In a bench machine that heat-seals cover film on carrier tape, this heated blade presses the front seam, 0.4 mm wide, on a flat anvil each time the tape stops; the tape advances by up to 40 mm, and successive seams must overlap. It is carried on the upright face of a 200 °C heater block, 49 mm long and 28 mm high, whose face has two M3 threads, 12.5 mm above its lower edge and 21 mm to each side of its middle, and whose lower edge stands 6.2 mm above the anvil during sealing; the seam lies along the anvil's edge, 14.6 mm in front of that face, and nothing may pass this edge, because an opposite blade comes within 4.4 mm on the narrowest tape. The anvil reaches 31 mm upstream and 42 mm downstream of the block's middle, the force is 20 N, and each of the 120 blades a year makes 6 million strokes annually and is brushed clean while warm.

The seam lies 14.6 mm out from the heater block, so the blade is a 3.5 mm plate flat on the block, with a toe at its foot that ends plumb over the anvil's edge. It is milled from O1 tool steel and hardened, because a land only 0.4 mm wide must keep its edges through millions of strokes and daily brushing.

The land is 54 mm long, so seams at 40 mm pitch overlap by 14 mm, and 20 N gives 20/(0.4 × 54) = 0.93 MPa. The 3.3 mm toe is hardly stressed: 20 × 10.9/(54 × 3.3²/6) = 2.2 MPa at its root.

Behind the land the lip slopes at 30° from upright, which backs up the narrow edge and holds the rest of the toe 3.7 mm above the anvil. Two M3 screws, 42 mm apart, are countersunk, so no head stands out above the film.

The model, in build123d:

```python
"""Front blade. The origin lies midway along the heater block, 6.5 behind its upright face and 18 above its lower edge; the seam is toward -y, and z points up."""

from math import acos, radians, sin, tan
from typing import NamedTuple
from build123d import *

PX = (1, 0, 0)
PY = (0, 1, 0)
NY = (0, -1, 0)
CUT = Mode.SUBTRACT
HOME = Location()
SIDES = (-1, 1)  # rear (fixed rail), front (moving rail)
SUNK = "ISO10642"
CLEAR = {3: 3.4, 4: 4.5, 5: 5.5, 6: 6.6}
COUNTERBORE = {3: 6, 4: 8, 5: 10, 6: 11}


def seat(at, way, across=None):
    """A frame at a point, with its z along way."""
    return Plane(at, x_dir=across or (PY if abs(way[0]) > 0.999 else Vector(PX) - Vector(way) * way[0]), z_dir=way).location


class Screws(NamedTuple):
    """A set of like screws. Each seat lies under a head, with its z pointing away from the work."""
    kind: str
    d: int
    length: int
    seats: list

    def on(self, *frames):
        return self._replace(seats=[f * s for f in frames for s in self.seats])

    def pair(self, frames):
        rear = [seat((s.position.X, -s.position.Y, s.position.Z), ((w := s.z_axis.direction).X, -w.Y, w.Z)) for s in self.seats]
        return self._replace(seats=[frames[0] * s for s in rear] + [frames[1] * s for s in self.seats])

    def side(self, k):
        half = len(self.seats) // 2
        return self._replace(seats=self.seats[k * half:(k + 1) * half])


def screws(kind, d, length, way, *points):
    return Screws(kind, d, length, [seat(p, way) for p in points])


RAIL_TOP = 155
TAPE_W = 72
TAPE_PLAY = 0.4
TAPE_SLOT = 1.2
REAR_LEDGE, WIDE_LEDGE = 3.25, 4.75  # the largest pockets of each width hang between the rails' faces
RAIL_GAP = TAPE_W + TAPE_PLAY - REAR_LEDGE - WIDE_LEDGE
RAIL_FACE = (0, RAIL_GAP)
HEAD_AT = [Pos(307, -12.5, RAIL_TOP), Pos(311, 79.5, RAIL_TOP)]
PIVOT_Z, HEAD_LIFT = 23, 2.5
LEVER_AT = [h * Pos(0, 0, PIVOT_Z) * Rot(0, HEAD_LIFT, 0) for h in HEAD_AT]
LEVER_HALF = 10
SHOE_X = -77
SHOE_Y = (2, 6)
SHOE_HALF = 6.5
SHOE_ENDS = (-24.5, 24.5)
SHOE_EYE_X = (-2.5, 0)
SHOE_AT = [f * Pos(SHOE_X - x, s * y, 0) for f, s, x, y in zip(LEVER_AT, SIDES, SHOE_EYE_X, SHOE_Y)]
BLADE_T, BLADE_LAND = 3.5, 0.4
BLADE_REACH = [abs(f.position.Y - face) - SHOE_HALF for f, face in zip(SHOE_AT, RAIL_FACE)]  # each land comes down along its anvil's edge, beside the pockets of any width
LAND_Z, BLADE_LIP, BLADE_BEVEL, BLADE_ROOT, LIP_ROOT_D = -PIVOT_Z - TAPE_SLOT, 3.7, 30, 0.762, 3.175
BLADE_SCREWS = screws(SUNK, 3, 10, NY, *[(x, -SHOE_HALF - BLADE_T, -5.5) for x in (-21, 21)])


def profile(plane, corners):
    """A closed sketch through corners (u, v) or (u, v, radius)."""
    points, runs = [Vector(c[0], c[1]) for c in corners], []
    for k, (p, corner) in enumerate(zip(points, corners)):
        if len(corner) == 2:
            runs.append((p, None, p))
            continue
        a, b = (points[k - 1] - p).normalized(), (points[(k + 1) % len(points)] - p).normalized()
        half, r = acos(a.dot(b)) / 2, corner[2]
        runs.append((p + a * (r / tan(half)), p + (a + b).normalized() * (r / sin(half) - r), p + b * (r / tan(half))))
    with BuildSketch(plane) as sketch:
        with BuildLine():
            for (start, middle, end), following in zip(runs, runs[1:] + runs[:1]):
                if middle is not None:
                    ThreePointArc(start, middle, end)
                if (following[0] - end).length > 1e-6:
                    Line(end, following[0])
        make_face()
    return sketch.sketch


def prism(axis, corners, span, mode=Mode.ADD):
    """A profile extruded along "x" (corners in y, z), "y" (x, z) or "z" (x, y)."""
    low, high = sorted(span)
    plane = {"x": Plane.YZ.offset(low), "y": Plane.XZ.offset(-high), "z": Plane.XY.offset(low)}[axis]
    extrude(profile(plane, corners), amount=high - low, dir=plane.z_dir, mode=mode)


def boss(d, span, *places, mode=Mode.ADD):
    with Locations(*[p * Pos(0, 0, sum(span) / 2) for p in places or [HOME]]):
        Cylinder(d / 2, abs(span[1] - span[0]), mode=mode)


def bore(d, span, *places):
    boss(d, span, *places, mode=CUT)


def clearance(s, grip, sunk=0):
    """Clearance holes, grip deep under the heads; sunk is the depth of a counterbore."""
    bore(CLEAR[s.d], (-grip, 0), *s.seats)
    if sunk:
        bore(COUNTERBORE[s.d], (0, sunk), *s.seats)
    if s.kind == SUNK:
        with Locations(*s.seats):
            Cone(s.d / 2, 1.12 * s.d, 0.62 * s.d, align=(Align.CENTER, Align.CENTER, Align.MAX), mode=CUT)


k = 1

reach, heel = BLADE_REACH[k], LAND_Z + BLADE_LIP
section = [(0, LEVER_HALF), (BLADE_T, LEVER_HALF), (BLADE_T, LAND_Z + 7, BLADE_ROOT), (reach, LAND_Z + 7), (reach, LAND_Z), (reach - BLADE_LAND, LAND_Z),
           (reach - BLADE_LAND - BLADE_LIP * tan(radians(BLADE_BEVEL)), heel, LIP_ROOT_D / 2), (0, heel)]
with BuildPart() as part:
    prism("x", [(-SHOE_HALF - w, *rest) for w, *rest in section], (SHOE_ENDS[0] - 2.5, SHOE_ENDS[1] + 2.5))
    clearance(BLADE_SCREWS, BLADE_T)
    if k == 0:
        mirror(about=Plane.XZ, mode=Mode.REPLACE)

result = part.part
```
